This block joins a robot's bridge beam to its left column. Datum: beam end face; heights (h) from the column's top, depths (d) from the beam's front, in mm.

- Column: M8 threads 9.5 outward, d 20 and 60; 4 mm dowel 11 outward, d 32.
- Beam end, 114 high, 80 deep: M5 threads at h 7 and 107, d 44 and 73; dowels at h 19 and 81, d 43.
- Two M4 buffers, h 54 and 68, d 10.5: 1.8 kN together.
- Home switch, 15 tall, screws 19 apart, h 87, d 10.5: at most 9 proud. Its lead leaves rearward, into the beam's hollow (h 11 to 103, d 47 to 71).
- Front strip, 68 × 3, middle at h 61, d 3: comes out without tools. Its far end sits 3 deep.
- Two M4 belt-tension screws, h 48 and 74, d 51.5, turned from outside.
- 400 a year.

The column's bolts must pass the whole 114 mm height. I let an extrusion bring their ways: a 19 by 80 mm section of 6063-T6 with two 9 mm bores, cut to length and milled. That saves deep drilling and leaves 5 mm of wall beside each bore. M8 × 120 bolts go in from above with sunk heads.

The beam's four M5 screws and the two tension screws are sunk in the outer face. Two dowel holes of 4.02 mm toward the beam fix its angle to the block. The one toward the column fixes only a place; with its like at the beam's far end, 572 mm away, it keeps the beam square. The screws only clamp.

The switch sits in a pocket 7 mm deep, so 8 mm of it stands out and a carriage that squashes the buffers misses it. A shallow groove takes its lead back to d 68, where it enters the beam's hollow.

The strip's slot is 10 mm deep with a foam strip at its bottom. Pushed into the foam, the strip leaves its far seat and comes out. A lead-in of 0.7 mm helps it back. The block is anodised.

The part in CadQuery (millimetres):

```python
"""Left cap. x = 0 is the beam's end face, and outward is -x. y is up, with 0 at h 61; z is toward the front, with 0 at d 39."""

import cadquery as cq

PITCH = {3: 0.5, 4: 0.7}
CLEAR = {4: 4.5, 5: 5.5, 8: 9}
SINK = {4: (8, 4.5), 5: (10, 5.5), 8: (14, 8.5)}
DOWEL = 4


def grid(across, along):
    return [(a, b) for a in across for b in along]


WEB = 8
BLOCK_H = 24
CARRIAGE_T = 9
CARRIAGE_MID = BLOCK_H + CARRIAGE_T / 2
TENSION_SPOTS = grid((-WEB - 4.5,), (-13, 13))  # (z, y): two screws draw the idler block outward and hold it square
BUFFER_SPOTS, SWITCH_AT = grid((-7, 7), (CARRIAGE_MID,)), 26
SWITCH_SINK = 7
SWITCH_HOLES = grid((-9.5, 9.5), (0,))
BRIDGE_DEPTH = 80
BEAM_H = 114
CAP_T = 19
BOLT_ROWS = (-20, 20)  # each side of the bridge's middle
TOP_DOWEL, END_DOWELS = (11, -8), grid((-42, 20), (-WEB / 2,))  # from column to cap, and from cap to beam: with the far column's dowel they keep the beam square to the travel of the robot's table
COLUMN_R = 3
BEAM_LOW, BEAM_FRONT = -61, 39
BEAM_HIGH, BEAM_BACK, BEAM_MID = BEAM_LOW + BEAM_H, BEAM_FRONT - BRIDGE_DEPTH, BEAM_FRONT - BRIDGE_DEPTH / 2
STRIP_HALF = 34
STRIP_Z = 34.5
STRIP_T = 3
STRIP_MID = STRIP_Z + STRIP_T / 2
BEAM_PORTS = grid((-5, BEAM_BACK + 7), (BEAM_LOW + 7, BEAM_HIGH - 7))  # (z, y)
FOAM_SEAT, STRIP_LEAD_IN = 10, 0.7  # pushed into its foam, the beam cover comes out of the right cap
POCKET_R = 2.2
CAP_BOLTS = grid([BEAM_MID + row for row in BOLT_ROWS], (-CAP_T / 2,))  # (z, x)

END = cq.Workplane("YZ")
OUTSIDE = cq.Workplane("ZY").workplane(offset=CAP_T)
TOP = cq.Workplane("ZX").workplane(offset=BEAM_HIGH)
BOTTOM = cq.Workplane("XZ").workplane(offset=-BEAM_LOW)
SWITCH_FLOOR = cq.Workplane("YZ", origin=(-SWITCH_SINK, SWITCH_AT, CARRIAGE_MID))


def drill(body, face, spots, d, depth):
    return body.copyWorkplane(face).pushPoints(spots).hole(d, depth)


def tap(body, face, spots, m, depth):
    """A blind thread, with the tap drill three pitches deeper."""
    body = drill(body, face, spots, m, depth)
    return drill(body, face, spots, round(m - PITCH[m], 1), depth + 3 * PITCH[m])


def counterbore(body, face, spots, m):
    return body.copyWorkplane(face).pushPoints(spots).cboreHole(CLEAR[m], *SINK[m])


cap = (
    cq.Workplane("XY")
    .box(CAP_T, BEAM_H, BRIDGE_DEPTH, centered=False)
    .translate((-CAP_T, BEAM_LOW, BEAM_BACK))
    .edges("|Y and <X")
    .fillet(COLUMN_R)
    .edges("|Y and >X")
    .fillet(0.5)
)

# the beam cover's seat, with a lead-in around its mouth
seat = (
    cq.Workplane("YZ", origin=(0, 0, STRIP_MID))
    .slot2D(2 * STRIP_HALF + 0.2, STRIP_T + 0.2)
    .extrude(-FOAM_SEAT)
)
cap = (
    cap.cut(seat)
    .edges(cq.selectors.BoxSelector((-0.1, -STRIP_HALF - 1, STRIP_MID - 2), (0.1, STRIP_HALF + 1, STRIP_MID + 2)))
    .chamfer(STRIP_LEAD_IN)
)

cap = counterbore(cap, TOP, CAP_BOLTS, 8)
cap = counterbore(cap, OUTSIDE, BEAM_PORTS, 5)
cap = tap(cap, END, BUFFER_SPOTS, 4, 7.5)
cap = drill(cap, END, END_DOWELS, DOWEL + 0.02, 8)
cap = drill(cap, BOTTOM, [(-TOP_DOWEL[0], BEAM_MID - TOP_DOWEL[1])], DOWEL + 0.02, 8)

# The home switch is sunk in the end face, out of the way of a carriage that runs into its buffers.
switch_pocket = (
    cq.Workplane("XY")
    .box(SWITCH_SINK, 27, 8)
    .edges("|X")
    .fillet(POCKET_R)
    .translate((-SWITCH_SINK / 2, SWITCH_AT, CARRIAGE_MID))
)
cap = tap(cap.cut(switch_pocket), SWITCH_FLOOR, SWITCH_HOLES, 3, 6.5)

# from the home switch to the hollow in the beam's rear
lead_groove = (
    cq.Workplane("XY")
    .box(3.5, 5, CARRIAGE_MID + 29, centered=False)
    .edges("|X")
    .fillet(POCKET_R)
    .translate((-3.5, SWITCH_AT + 2, -29))
)
cap = counterbore(cap.cut(lead_groove), OUTSIDE, TENSION_SPOTS, 4)

result = cap
```
